Under the steel lid of a fan-cooled power module, something must keep mains parts from the earthed metal and also steer some air. Take x from the lid's centreline, y from the module's front, and depth down from the lid's underside.

The lid is flat to x = ±39.4. A bracket under it ends at y = 45.5. The parts to be screened are:
- a live heat sink, 4 mm down, y = 50 to 130, near x = 28
- a choke, 3.4 mm down, x = 1 to 16, y = 69 to 99
- an upright circuit card, 1.4 mm down, x = -18 to -19.6, y = 95 to 139
- a transformer, 1.9 mm down, x = 0 to 32, y = 148 to 170

From y = 142 to 180, only low parts lie left of x = -20.

Air flows from rear to front. Too much of it takes the lane between the card and the left wall; turn it toward the heat sink. Wires pass along that lane, more than 21 mm down from y = 140 rearward and higher beside the card. Air is up to 60 °C. 20,000 a year, flame-retardant.

Both jobs fit in one piece of film. The card and the transformer come within 2 mm of the lid, so I line it with 0.5 mm flame-retardant polycarbonate, self-adhesive because nothing else would hold a sheet up there. It is 78 mm wide, which keeps it on the flat of the lid, and runs from y = 47, behind the bracket, to 175, which is 5 mm past the transformer.

For the air, a flap 18 mm wide is folded down 5 mm behind the card, at y = 144. It hangs 20.5 mm below the lid, so it closes the upper part of the left lane and leaves the wires free beneath. The flap comes out of the sheet's own rear left corner, where only low parts lie and no lining is needed.

A 2 mm slot beside the flap runs 2 mm past the fold, so that the fold doesn't end in a sharp corner. The slot is partly in line with the card, and this sets the place of the fold: 3 mm further forward, the slot would run 0.5 mm over the card's rear end, and a corner of the card would lie bare, 1.4 mm under the steel. With the fold at y = 143.5, the slot ends at y = 141.5, 2.5 mm behind the card, and the flap hangs where only low parts lie. A steel-rule die cuts the outline, and the flap is folded hot.

The model, in FreeCAD:

```python
"""Roof liner, in its place in the module. z runs up from the module's underside; the lid's underside is at z = 40.5."""

import math

import FreeCAD as App
import Part
from FreeCAD import Vector

HEIGHT = 41.5
T = 1  # the lid's steel
UNDER = HEIGHT - T
LINER_T = 0.5
LINER_R = 0.6
ROOF_X, ROOF_Y = 39, (47, 175)  # self-adhesive sheet under the cover, over the mains parts
BAFFLE_X, BAFFLE_Y, BAFFLE_Z = (-ROOF_X, -21), 143.5, 20  # its flap turns the air of the left lane toward the primary sink; the slot beside it ends 2.5 behind the card

ROOF = [(-ROOF_X, ROOF_Y[0]), (ROOF_X, ROOF_Y[0]), (ROOF_X, ROOF_Y[1]), (BAFFLE_X[1] + 2, ROOF_Y[1]), (BAFFLE_X[1] + 2, BAFFLE_Y - 2),
        (BAFFLE_X[1], BAFFLE_Y - 2), (BAFFLE_X[1], BAFFLE_Y), (BAFFLE_X[0], BAFFLE_Y)]
BAFFLE_ROOT = UNDER - LINER_T - LINER_R


def upright_edges(shape, *ys):
    return [e for e in shape.Edges
            if e.BoundBox.ZLength > LINER_T / 2 and any(abs(e.CenterOfMass.y - y) < 0.01 for y in ys)]


# flat sheet, with a rounded relief beside the bend
outline = Part.makePolygon([Vector(x, y, UNDER - LINER_T) for x, y in ROOF + ROOF[:1]])
roof = Part.Face(outline).extrude(Vector(0, 0, LINER_T))
roof = roof.makeFillet(0.8, upright_edges(roof, BAFFLE_Y - 2))
roof = roof.makeFillet(2, upright_edges(roof, *ROOF_Y))

# bend and flap, drawn in section about the centre of the bend
OUTER_R = LINER_R + LINER_T
C45 = math.sqrt(0.5)
outer_bend = Part.Arc(Vector(0, 0, OUTER_R), Vector(0, OUTER_R * C45, OUTER_R * C45), Vector(0, OUTER_R, 0))
flap = Part.makePolygon([
    Vector(0, OUTER_R, 0),
    Vector(0, OUTER_R, BAFFLE_Z - BAFFLE_ROOT),
    Vector(0, LINER_R, BAFFLE_Z - BAFFLE_ROOT),
    Vector(0, LINER_R, 0),
])
inner_bend = Part.Arc(Vector(0, LINER_R, 0), Vector(0, LINER_R * C45, LINER_R * C45), Vector(0, 0, LINER_R))
root = Part.LineSegment(Vector(0, 0, LINER_R), Vector(0, 0, OUTER_R))
section = Part.Wire([outer_bend.toShape()] + flap.Edges + [inner_bend.toShape(), root.toShape()])
section.translate(Vector(BAFFLE_X[0], BAFFLE_Y, BAFFLE_ROOT))
baffle = Part.Face(section).extrude(Vector(BAFFLE_X[1] - BAFFLE_X[0], 0, 0))
corners = [e for e in baffle.Edges
           if e.BoundBox.YLength > LINER_T / 2 and abs(e.CenterOfMass.z - BAFFLE_Z) < 0.01]
baffle = baffle.makeFillet(2, corners)

result = roof.fuse(baffle).removeSplitter()
Part.show(result)
```
